This piece holds the rotary actuator that tilts a manipulator's hand, and fixes it to the side of the wrist's housing. The actuator's flange is 165 mm across, with ten M10 screws on a 148 mm circle; below it come a 130 mm spigot about 25 mm long and a 126 mm body, 205 mm in all, with the output at the far end. A valve block 80 × 50 mm sits 135 mm from the flange, a quarter turn from the housing; its two 12 mm stems, 24 mm apart, enter the actuator, and two M6 screws 60 mm apart hold it. The housing offers a flat 119 mm long, 77 mm from the actuator's axis, which begins 31 mm from the flange. The torque is 4.2 kNm at most, the wrist gets hosed down, and two are needed a year.

The actuator is round and wants an accurate seat, so the piece is a barrel turned from S355, with the flange's 165 mm as its outside. It is open at the far end for the output. Left open, the 1 mm gap round the body would let in hose water there, as would the stem holes under the valve block, and the water would stand and rust the seat. So once the actuator is in, a ring of sealant closes the gap, in the bore's 2 mm chamfer, which widens it to 3 mm at the mouth. The valve block is bedded in sealant too, kept off its stems. The ring has to be cut out before the actuator can be drawn again.

Only the first 30 mm of the bore is finished to 130 mm. The rest is 128 mm, clear of the body, so there is just one short fit to hold. Seat and face are machined after the barrel is welded to the housing, as the weld would pull them out of true.

One side is milled flat at 77 mm from the axis, to meet the housing. The flat is 59.5 mm wide, with a weld along each edge. The torque tries to roll the barrel off it, and so pulls on one weld and presses on the other with 4,200 / 0.0595 = 71 kN. Over the housing's 119 mm, a throat of 8 mm then carries 71,000 / (119 × 8) = 75 MPa, where about 240 MPa is allowed under a steady load. As the hand works, though, the torque reverses, and the stress can swing by 2 × 75 = 150 MPa. A weld of this kind, with an unfused root, stands swings of 36 MPa two million times, so at full torque it lasts for about 2,000,000 × (36 / 150)³ = 28,000. Both welds must therefore be checked for cracks every year. The flat stops 20 mm short of the flange, which leaves a full rim for the ten M10 threads. A second, small flat seats the valve block, with 13.5 mm holes for its stems.

CAD program (OpenSCAD, mm):

```openscad
/* Pitch barrel. Its open far end stands on z = 0, and the actuator's flange bears on its top, at z = 205.
At assembly, sealant fills the chamfer at the far end, round the actuator's body, and beds the valve block. */

$fn = 96;
BARREL_FN = 360;
eps = 0.01;

BARREL_D = 165.1;
BARREL_BORE = 130;
BARREL_Z = [-90, 115];
BARREL_CIRCLE = 148;
BARREL_FLAT = 77;
PILOT = 30;
BORE_CLEAR = 2;
PORT_FLAT = 78;
PORT_Z = 70;
PORT_BLOCK = [50, 80, 50];
PITCH_M10 = 1.5;
CLEAR_M12 = 13.5;
LEVEL = [-90, 0, 0];

PITCH_LENGTH = BARREL_Z[1] - BARREL_Z[0];
PITCH_FLAT = PITCH_LENGTH - 20;

module polar(diameter, count, first = 0) {
    for (k = [0 : count - 1]) {
        angle = first + k * 360 / count;
        translate([diameter / 2 * cos(angle), diameter / 2 * sin(angle), 0])
            children();
    }
}

// The room of a blind tapped hole below z = 0, with the drill's run-out and point.
module blind_thread(size, depth, pitch) {
    core = (size - pitch) / 2;
    floor_z = -depth - 3 * pitch;
    rotate_extrude()
        polygon([
            [0, eps],
            [0, floor_z - core * tan(20)],
            [core, floor_z],
            [core, -depth],
            [size / 2, -depth],
            [size / 2, eps]
        ]);
}

// The top of a barrel's bore, from the mouth down.
function pilot_seat(bore, length) =
    let (a = bore / 2)
    [[a + 1, length], [a, length - 1], [a, length - PILOT], [a - BORE_CLEAR / 2, length - PILOT]];

// A barrel on z = 0, with a flat at +x and tapped holes in its top.
module flatted_barrel(bore, length, flat) {
    r = BARREL_D / 2;
    a = (bore - BORE_CLEAR) / 2;
    foot = [[a, 2], [a + 2, 0], [r - 2, 0], [r, 2]];
    difference() {
        rotate_extrude($fn = BARREL_FN)
            polygon(concat(foot, [[r, length - 1], [r - 1, length]], pilot_seat(bore, length)));
        translate([0, 0, length])
            polar(BARREL_CIRCLE, 10, 18)
                blind_thread(10, 20, PITCH_M10);
        translate([BARREL_FLAT, -BARREL_D / 2, -flat])
            cube([10, BARREL_D, 2 * flat]);
    }
}

difference() {
    flatted_barrel(BARREL_BORE, PITCH_LENGTH, PITCH_FLAT);
    translate([0, PORT_FLAT, PORT_Z]) rotate(LEVEL) {
        translate([-BARREL_D / 2, -(PORT_BLOCK[1] + 2) / 2, 0])
            cube([BARREL_D, PORT_BLOCK[1] + 2, 10]);
        // Stems
        polar(24, 2, 90)
            translate([0, 0, -20])
                cylinder(d = CLEAR_M12, h = 20 + eps);
        // Screws
        polar(60, 2, 90)
            translate([0, 0, -20])
                cylinder(r = 3, h = 20 + eps);
    }
}
```
